Job: keep grease in, and mud and water out of, a needle bearing that rocks 40° each way in a truck's axle joint. It can't be regreased.

Datum: the mouth of the bearing cup, positive inward.
- Cup: 27.64 mm bore, with a groove from 1.5 to 3.0 mm, 28.44 mm across. The seal stays still in the cup.
- Trunnion: 23.6 mm diameter from 4 mm inward; toward the mouth it swells on a 10 mm radius, to about 24.1 mm at 1.8 mm.
- A loose steel washer in front of the needles, at 4.5 mm.
- A dust cover fixed to the trunnion: flat face at −2.5 mm, about 32 mm inside diameter around it.

The seal is pushed into the cup before the cup goes over the trunnion. Quantity: 80,000 a year.

Nitrile rubber stands grease and stretches over the trunnion as the cup is pressed on. The seal is compression moulded in one piece, with lips shallow enough to strip from the mould.

Its outside is 0.25 mm a side larger than the cup's bore, and a bead snaps into the groove, so the seal stays with the cup. It reaches 4.5 mm into the cup, up to the steel washer.

Two lips bear on the trunnion, each tapering from 1.1 mm at the root to 0.35 mm at the tip. The inner lip is 0.35 mm a side smaller than the trunnion. The outer one stands where the trunnion swells, so it is made 0.35 mm shorter and is pressed back by a similar amount.

A third lip flares out of the mouth and reaches 2.85 mm, so it presses 0.35 mm into the cover's face. It meets mud first. At 30.7 mm across, it clears the cover's wall.

The part in CadQuery (millimetres):

```python
"""Seal. Two lips on the trunnion, one on the dust cover and a bead in the cup, drawn as moulded."""

import cadquery as cq

SHOULDER_AT = 31
COVER_SEAT_L = 2.5
TRUNNION_D = 23.6
NEEDLE_D = 2
NEEDLE_PLAY = 0.04
CUP_MOUTH = 36
SEAL_L, SEAL_WALL, SEAL_GRIP, LIP_GRIP = 4.5, 1, 0.25, 0.35
LIPS, LIP_ROOT, LIP_TIP = [(1.8, 0.35), (3.8, 0)], 1.1, 0.35  # place of each lip, and how much shorter it is for the trunnion's blend
FLARE_AT, FLARE_H, FLARE_TIP = 2, 1.3, 0.7  # the lip that presses on the dust cover
BEAD_AT, BEAD_W, BEAD_H = 1.5, 1.5, 0.4  # the seal's bead and its groove in the cup
FACE_LIP = CUP_MOUTH - SHOULDER_AT - COVER_SEAT_L + LIP_GRIP
RACE_D = TRUNNION_D + 2 * NEEDLE_D + NEEDLE_PLAY


out, tip = RACE_D / 2 + SEAL_GRIP, TRUNNION_D / 2 - LIP_GRIP
lips = [c for at, ease in LIPS for c in ((at - LIP_ROOT, out - SEAL_WALL), (at - LIP_TIP, tip + ease), (at, tip + ease), (at, out - SEAL_WALL))]
bead = [(BEAD_AT + BEAD_W, out), (BEAD_AT + BEAD_W - BEAD_H, out + BEAD_H), (BEAD_AT + BEAD_H, out + BEAD_H), (BEAD_AT, out)]
flare = [(-FLARE_AT, out + FLARE_H), (-FACE_LIP, out + FLARE_H - 0.1), (-FACE_LIP, out + FLARE_H - FLARE_TIP)]
seal = (
    cq.Workplane("ZX")
    .polyline([*lips, (SEAL_L, out - SEAL_WALL), (SEAL_L, out), *bead, (0, out), *flare, (0, out - SEAL_WALL)])
    .close()
    .revolve(360, (0, 0, 0), (1, 0, 0))
)

result = seal
```
